Two fans draw cooling air into a patrol robot through its underside, where dust and wet leaves collect. A filter is to lie between the body wall and an outer grille.

All positions are from the grille's centre:

- The grille is 220 × 88 mm with 30 mm corners, and stands 5 mm off the wall.
- It stands on four sleeves, 7 mm across, at (±81.75, 35.75) and (±10.25, −35.75).
- Each fan, rated 55 m³/h in free air, draws through five 25 mm holes, set on a circle of 25 mm radius round (±46, 0).
- No air may slip past the filter.
- It gets wet, and is to be washed and used again.
- 100 a year, plus spares.

A washable filter for a shallow, wet gap suggests open-cell foam: it passes air, dries out and needs no frame.

The mat is 6 mm thick in a 5 mm gap. The grille squeezes it by a sixth, which holds it against the wall round the air holes. At 216 × 86 mm with 28 mm corners it stays just inside the grille's edge.

Where the sleeves stand it has notches 7.4 mm wide that run out to the nearest long edge. Closed holes would trap the mat; with notches the soft foam can be worked out past the sleeves. At least 9 mm of foam remains between a notch and the nearest air hole.

The outline is laser-cut from sheet, which needs no tool and makes spares cheap.

The part in FreeCAD (millimetres):

```python
"""Air filter. Open-cell foam, drawn free; notched round the grille's sleeves, it pulls out to be washed."""

import math
import FreeCAD as App
import Part
from FreeCAD import Vector

GRILLE = (220, 88, 30)
FILTER_THICK = 6
GRILLE_SLEEVE = 7
BODY_FAN_SCREWS = 71.5
FAN_X = 46
UP = Vector(0, 0, 1)


def both(points):
    """The points of the left half and their mirror images, in order round the outline."""
    return [*points, *((-p[0], *p[1:]) for p in reversed(points) if p[0])]


def notch(x, y, length, width):
    """A round-ended notch that runs outwards from (x, y)."""
    r = width / 2
    out = math.copysign(1, y)
    start, end = Vector(x - r, y, 0), Vector(x + r, y, 0)
    run = Vector(0, out * length, 0)
    arc = Part.Arc(start, Vector(x, y - out * r, 0), end).toShape()
    sides = Part.makePolygon([end, end + run, start + run, start])
    return Part.Face(Part.Wire([arc] + sides.Edges)).extrude(UP * FILTER_THICK)


FAN_SCREWS = both([(FAN_X + side * BODY_FAN_SCREWS / 2, side * BODY_FAN_SCREWS / 2) for side in (-1, 1)])

width, height, corner = GRILLE
blank = Part.makeBox(width - 4, height - 2, FILTER_THICK, Vector(-(width - 4) / 2, -(height - 2) / 2, 0))
upright = [e for e in blank.Edges if e.BoundBox.ZLength > FILTER_THICK / 2]
blank = blank.makeFillet(corner - 2, upright)

result = blank.cut([notch(x, y, 20, GRILLE_SLEEVE + 0.4) for x, y in FAN_SCREWS]).removeSplitter()
Part.show(result)
```
